- Three of these stand between a motor's hub and the foot of the column that carries a wafer. They set the column's tilt at assembly. 900 a year.
- Datum: the axis of the M3 screw that clamps the foot through each pad to the hub, 18.5 mm from the motor's axis.
- Foot: 44 mm across. Each pad sits in a pocket 10 mm wide and 2 deep, open at the rim and rounded at its inner end about the screw.
- The foot's underside stays about 1 mm above the hub.
- A 300 mm wafer's edge may wobble 0.2 mm a turn, so heights must be trimmed in steps of 0.01 mm.
- Worst torque is 2 N m, which puts 36 N sideways on each pad.

The pad is a small flat piece that must be ground and then trimmed by hand. I choose C45 steel, laser-cut, drilled, ground on both faces in sets of three so that a set starts at one height, and blackened.

It is 3 mm thick: 2 in the pocket and 1 for the gap under the foot. Lapping takes hundredths from that gap. With the screws on a 37 mm circle, one pad stands 27.8 mm from the line through the other two, so 0.01 mm off it moves a 300 mm wafer by 0.11 mm across.

The outline follows the pocket. It is 9.4 mm wide with a round inner end, 0.3 clear all round, so it lifts out for lapping. The outer end is cut to the foot's 22 mm radius and doesn't stick out. The hole is 3.4 mm for the M3 screw.

The model, in OpenSCAD:

```openscad
// Levelling pad. Its hole is the origin; the outer end follows the rim of the
// column's foot. Each is lapped at assembly until the chuck runs level.

$fn = 96;

CLEAR_M3 = 3.4;
FOOT_D = 44;
FOOT_CIRCLE = 37;
PAD_W = 9.4;
PAD_T = 3;

module pad_profile() {
    difference() {
        intersection() {
            union() {
                circle(d = PAD_W);
                translate([0, -PAD_W / 2])
                    square(PAD_W);
            }
            translate([-FOOT_CIRCLE / 2, 0])
                circle(d = FOOT_D, $fn = 360);
        }
        circle(d = CLEAR_M3);
    }
}

linear_extrude(height = PAD_T)
    pad_profile();
```
